- One of two equal clamps that hold a 35 mm aluminium tube across a wearer's back. The tube carries a powered arm support at its end.
- Tube axis: 38 mm from the back frame's face.
- Frame: 3 mm sheet with 5.5 mm holes for two M5 screws, 50 mm apart, centred on the tube and square to it. The screws come from the far side.
- The tube must slide to set the width, then hold without slipping or turning.
- Load on each clamp: about 20 Nm turning the tube, and up to 520 N across it.
- One person must be able to release and reset it with a single tool.
- Indoor use; 20 a year.

The tube has to slide and then hold by grip alone, so this is a slit collar on a foot, milled from 6061 plate 10 mm thick and bored 35.02 mm.

One M5 pinch screw sits 26.5 mm from the tube's axis. At 2.5 Nm it pulls about 2,500 N. The collar hinges some 20 mm beyond the axis, so the bore is pressed with roughly 2,500 × 46 / 20 = 5,800 N. With a friction of 0.15 that holds 2 × 0.15 × 5,800 N × 0.0175 m = 30 Nm, one and a half times the load. Friction varies, so a proof load must confirm it.

The lugs are 10.5 mm thick each side of a 3 mm slit, which keeps them stiff and leaves room for thread. The foot is 60 mm wide and 8 mm thick, tapped M5 right through, so no nuts are needed behind the frame.

CAD program (build123d, mm):

```python
"""Outrigger clamp. Its tapped foot lies on the back frame, whose rows of holes set the height.
The origin is on the tube's axis: z runs along the tube, and the frame's face lies at y = -38."""

import math
from build123d import *

CLEAR = {2.5: 2.9, 3: 3.4, 4: 4.5, 5: 5.5, 6: 6.6}
LEAD_IN = 0.4
OUTRIGGER_Z = 41  # the tube's axis, from the frame's face on the wearer's side
OUTRIGGER_SCREWS = 50
OUTRIGGER_FOOT_T = 8
OUTRIGGER_LUG = 12  # from the middle of the slit: these two clamps hold the whole arm up by their grip
BEAM_D = 35
CLAMP_T = 10
CLAMP_R = 20.5
CLAMP_LUG, CLAMP_SLIT, PINCH_Y = 7, 3, 26.5
FRAME_T = 3


def course(points, shift=0.0, closed=False):
    """Lines and arcs through corners (x, y) or (x, y, radius), moved to the left by shift."""
    spots, marks, edges = [Vector(*p[:2]) for p in points], [], []
    for i, spot in enumerate(spots):
        ways = [(b - a).normalized() for a, b, there in ((spots[i - 1], spot, closed or i > 0), (spot, spots[(i + 1) % len(spots)], closed or i + 1 < len(spots))) if there]
        turn = math.atan2(ways[0].cross(ways[-1]).Z, ways[0].dot(ways[-1]))
        radius = points[i][2] if len(points[i]) > 2 else 0
        lefts = [Vector(-w.Y, w.X) for w in (ways[0], (ways[0] + ways[-1]).normalized(), ways[-1])]
        centre = spot + lefts[1] * math.copysign(radius / math.cos(turn / 2), turn)
        marks.append([centre + left * (shift - math.copysign(radius, turn)) for left in lefts])
    for i, (first, middle, last) in enumerate(marks):
        if (last - first).length > 1e-6:
            edges.append(Edge.make_three_point_arc(first, middle, last))
        ahead = marks[(i + 1) % len(marks)][0]
        if (closed or i + 1 < len(marks)) and (ahead - last).length > 1e-6:
            edges.append(Edge.make_line(last, ahead))
    return edges


def facing_up(edges):
    face = Face(Wire(edges))
    return face if face.normal_at().Z > 0 else -face


def outline(points):
    """A closed sketch through corners, each rounded by its third number."""
    return facing_up(course(points, closed=True))


def half_section(points):
    """A section (radius, z) to revolve about z."""
    return Plane.XZ * outline(points)


def mirrored(points):
    return [(-p[0], *p[1:]) for p in reversed(points)]


def facing(origin, normal):
    """A place whose z points along normal: for a hole, or for the screw that goes into it."""
    return Location(Plane(origin=origin, z_dir=normal))


def split_collar(rest, lug=CLAMP_LUG):
    """The collar round the tube: its two lugs and its -x shoulder, then the rest of its corners."""
    top = PINCH_Y + 5
    with BuildSketch() as collar:
        add(outline([(lug, 20, 3.5), (lug, top, 2), (-lug, top, 2), (-lug, 20, 3.5), (-CLAMP_R, 11, 20), *rest]))
        Circle(BEAM_D / 2 + 0.01, mode=Mode.SUBTRACT)
        Rectangle(CLAMP_SLIT, top + 1, align=(Align.CENTER, Align.MIN), mode=Mode.SUBTRACT)
    return collar.sketch


def collar_mouths():
    """A lead-in at each end of a collar's bore."""
    r, half = BEAM_D / 2 + 0.01, CLAMP_T / 2
    return Solid.revolve(half_section([(0, -half), (r + LEAD_IN, -half), (r, LEAD_IN - half), (r, half - LEAD_IN), (r + LEAD_IN, half), (0, half)]), 360, Axis.Z)


def pinch_hole(side, lug=CLAMP_LUG):
    """Clear in the lug on that side, tapped M5 in the other."""
    end = lug + 2
    return Solid.revolve(half_section([(0, -end), (2.5, -end), (2.5, 0), (CLEAR[5] / 2, 0), (CLEAR[5] / 2, end), (0, end)]), 360, Axis.Z).moved(facing((0, PINCH_Y, 0), (side, 0, 0)))


foot, w = FRAME_T - OUTRIGGER_Z, OUTRIGGER_SCREWS / 2 + 5
half = [(-CLAMP_R, -10, 20), (-14, -18, 6), (-14, foot + OUTRIGGER_FOOT_T, 4), (-w, foot + OUTRIGGER_FOOT_T, 1), (-w, foot, 1)]
with BuildPart() as part:
    extrude(split_collar([*half, *mirrored(half), (CLAMP_R, 11, 20)], OUTRIGGER_LUG), CLAMP_T / 2, both=True)
    add([collar_mouths(), pinch_hole(1, OUTRIGGER_LUG)], mode=Mode.SUBTRACT)
    with Locations((0, foot + 10)):
        Hole(13 / 2)
    with Locations(*(facing((x * OUTRIGGER_SCREWS / 2, foot, 0), (0, -1, 0)) for x in (-1, 1))):
        Hole(5 / 2, OUTRIGGER_FOOT_T)

result = part.part
```
